The core of a small induction rotor, carrying the magnetic flux between the stator and an aluminium cage cast through it.

- Stator: bore 21 mm, 40 mm long, 12 slots; two poles, 60 Hz.
- Rotor shaft: 8.02 mm seat, pressed in; a 12 mm collar stops against one end face.
- Cage: bars run the full length and join end rings outside the core. The molten metal needs open, rounded passages.
- Speed: about 3,400 rpm. Torque: 50 N mm at standstill.
- The rotor must start from any position without sticking at the stator's slots.
- Temperature: up to about 100 °C.
- Yearly need: 20,000.

The flux alternates in the rotor, most of all at standstill, so solid iron would waste power in eddy currents. I stack 0.35 mm electrical sheet, stamped and interlocked, 40 mm long to match the stator.

A small motor needs a small air gap. The outside is 20.6 mm, which leaves 0.2 mm, and is ground after the cage is cast.

There are 15 bar slots against the stator's 12, twisted by 30° over the length. That is one stator slot pitch, so no bar lines up with a stator slot along its whole length and the rotor doesn't stick there.

Each slot is pear-shaped, 2.5 mm round on a 17.1 mm circle and 2 mm round on a 14.7 mm circle. The teeth between stay about 1.05 mm wide, three sheet thicknesses, from top to foot. A 0.8 mm mouth opens each slot to the gap, because a closed iron bridge there would short the flux.

The part in CadQuery (millimetres):

```python
"""Rotor core."""

import cadquery as cq

LEAD = 1
STACK_L = 40
STATOR_BORE = 21
AIR_GAP, BARS, BAR_HEAD, BAR_FOOT, HEAD_CIRCLE, FOOT_CIRCLE, BAR_MOUTH, SKEW = 0.2, 15, 2.5, 2, 17.1, 14.7, 0.8, 30
ROTOR_SEAT = 8
ROTOR_D = STATOR_BORE - 2 * AIR_GAP


def rotor_bars(d):
    """Pear-shaped bars out to a diameter. Their slots are open to the air gap, so that no iron bridge shorts the flux."""
    head, foot = HEAD_CIRCLE / 2, FOOT_CIRCLE / 2
    mouth_l = d / 2 - head
    bar = (
        cq.Sketch()
        .polygon([
            (foot, BAR_FOOT / 2),
            (foot, -BAR_FOOT / 2),
            (head, -BAR_HEAD / 2),
            (head, BAR_HEAD / 2),
            (foot, BAR_FOOT / 2),
        ])
        .push([(head, 0)])
        .circle(BAR_HEAD / 2)
        .reset()
        .push([(foot, 0)])
        .circle(BAR_FOOT / 2)
        .reset()
        .push([(head + mouth_l / 2, 0)])
        .rect(mouth_l, BAR_MOUTH)
        .reset()
        .clean()
    )
    skewed = cq.Workplane("XY").placeSketch(bar).twistExtrude(STACK_L, SKEW).val()
    return cq.Compound.makeCompound(
        [skewed.rotate(cq.Vector(0, 0, 0), cq.Vector(0, 0, 1), 360 / BARS * n) for n in range(BARS)]
    )


d = ROTOR_D
bore = ROTOR_SEAT

result = (
    cq.Workplane("XY")
    .circle(d / 2)
    .circle(bore / 2)
    .extrude(STACK_L)
    .cut(rotor_bars(d + LEAD))
)
```
